Design the base that hangs a release hook's bracket from a titanium case cap, 116 mm in diameter. Taking the shaft's axis as datum, the cap has four M6 screws at 49 mm radius on the diagonals and a 5 mm dowel at the same radius, on the axis across the hook's plane, standing 8 mm proud. A 45 mm cam turns in the middle. Two upright titanium cheeks, 8 mm thick and 13.4 mm apart, meet the base from 25 to 53 mm to one side. The hook brings 4.9 kN down, up to 2.2 kN sideways, and at most 68 N m of tilt at the cap's face. Seawater at 6,000 m; eight a year.

The cheeks are titanium and are best welded on, so the base is titanium grade 2 too. It is a flat ring: a laser-cut blank with drilled holes.

Its outside matches the cap at 116 mm. The 48 mm bore clears the cam by 1.5 mm all round and leaves a band 34 mm wide, on which the full 28 mm foot of each cheek finds metal. A thickness of 12 mm covers the dowel's 8 mm.

Shared evenly, the pull is 4.9/4 = 1.23 kN a screw. The tilt adds 68 / (4 × 0.0346) = 0.49 kN, so the worst M6 screw carries 1.7 kN, or 85 MPa on its thread. The dowel's hole is 5.5 mm: it only makes sure that the bracket goes on the right way round, while the screws hold it.

The part in CadQuery (millimetres):

```python
"""Fork ring."""

import math
import cadquery as cq


def sin(angle):
    return math.sin(math.radians(angle))


def cos(angle):
    return math.cos(math.radians(angle))


def polar(radius, angles):
    return [(radius * cos(a), radius * sin(a)) for a in angles]


M6_CLEAR = 6.6
RELEASER_D = 116
RELEASER_SEAL = 80
CAP_SCREW_ANGLES = (45, 135, 225, 315)
FORK_DOWEL_ANGLE = 90
FORK_DOWEL_HOLE = 5.5
RING_T = 12
RING_BORE = 48


def cap_screws(angles=CAP_SCREW_ANGLES):
    return polar((RELEASER_D + RELEASER_SEAL) / 4, angles)


def screwed_ring(inside, thickness):
    """A ring under the screws of one of the releaser's caps."""
    return (
        cq.Workplane("XY")
        .circle(RELEASER_D / 2)
        .circle(inside / 2)
        .pushPoints(cap_screws())
        .circle(M6_CLEAR / 2)
        .extrude(thickness)
    )


result = (
    screwed_ring(RING_BORE, RING_T)
    .faces(">Z")
    .workplane(origin=(0, 0, RING_T))
    .pushPoints(cap_screws([FORK_DOWEL_ANGLE]))
    .hole(FORK_DOWEL_HOLE)
)
```
